This body joins three gas lines in a purge station. A nitrogen jet shoots through it, draws gas out of a purge header and drives the mixture to the scrubber. The gas may be silane or ammonia.

Take the crossing of the suction and jet axes as zero, plus downstream:

- **Jet:** an 11.95 mm spigot, 5.8 mm long, ahead of a 16 mm shoulder that seats at -12. Its nose is 6 mm across and tapers to a tip at +3.4, with a 1.2 mm orifice. It delivers 70 standard L/min.
- **Suction tube:** 6.35 x 0.9 mm, square to the axis; it ends 7.5 mm from it.
- **Vent line:** 9.53 x 0.9 mm, on the axis; it starts at +34.

Worst pressure is 10 bar, with the vent blocked. Helium leakage must stay below 1 × 10⁻⁹ mbar·L/s at each joint. It works indoors at 5 to 40 °C and has no moving parts. Build rate is 300 a year.

The jet has to hit a small throat, so alignment decides how this part is made. It is turned from 316L bar, with the throat and the jet's seat cut in one chucking. The suction port is milled afterwards, and the body is electropolished.

**Throat, 2.6 mm.** Its 5.3 mm² is 4.7 times the area of the jet's orifice, which leaves room for the spreading jet and the gas that it drags along.

**Diffuser.** Drilled steps of 2.6, 3.2, 4 and 5 mm end close to a 7° cone. They slow the gas without a special taper reamer.

**Suction chamber, 9 mm.** It leaves 1.5 mm round the jet's nose. The 4.6 mm port opens into it beside the nose.

**Outside.** The 20 mm diameter gives the suction tube a socket 2 to 2.5 mm deep. Downstream the body narrows to 13 mm, which leaves 1.7 mm round the vent line's socket. Hoop stress there at 10 bar is 1 × 4.8 / 1.7 = 2.8 N/mm². All three joints are welded for tightness.

CAD program (CadQuery, mm):

```python
"""Venturi body. The jet crosses the suction chamber and drags its gas into the throat."""

import cadquery as cq

TUBE_SOCKET = 9.6
FEED_SOCKET = 6.4
SOCKET = 2
BORE = 4.6
VENTURI_D, VENTURI_HALF, VENTURI_NECK_D, VENTURI_END, SUCTION_D, SUCTION_END, SUCTION_SEAT = 20, 12, 13, 36, 9, 3, 7.5
DIFFUSER = [(2.6, 14), (3.2, 20), (4, 26), (5, VENTURI_END - SOCKET)]  # steps for a cone of 7 degrees
JET_SPIGOT = 12
JET_SHOULDER = -6
DRILL_POINT = 0.18  # of a 140 degree drill, in diameters


def turned(start, *steps):
    """Turned form about z from start: each step is (diameter, to), or (diameter, diameter, to) for a cone."""
    points, z = [(0, start)], start
    for *sizes, to in steps:
        points += [p for p in ((sizes[0] / 2, z), (sizes[-1] / 2, to)) if p != points[-1]]
        z = to
    return cq.Workplane("XZ").polyline([*points, (0, z)]).close().revolve(360, (0, 0), (0, 1))


throat = DIFFUSER[0][0]
body = turned(-VENTURI_HALF, (VENTURI_D, VENTURI_HALF), (VENTURI_D, VENTURI_NECK_D, VENTURI_HALF + 6), (VENTURI_NECK_D, VENTURI_END))
body = body.cut(
    turned(-VENTURI_HALF, (JET_SPIGOT, JET_SHOULDER), (SUCTION_D, SUCTION_END), (SUCTION_D, throat, SUCTION_END + DRILL_POINT * (SUCTION_D - throat)),
           *DIFFUSER, (TUBE_SOCKET, VENTURI_END))
)
body = body.cut(cq.Workplane("YZ").circle(BORE / 2).extrude(SUCTION_SEAT))
body = body.cut(cq.Workplane("YZ").workplane(offset=SUCTION_SEAT).circle(FEED_SOCKET / 2).extrude(VENTURI_D - SUCTION_SEAT))

result = body
```
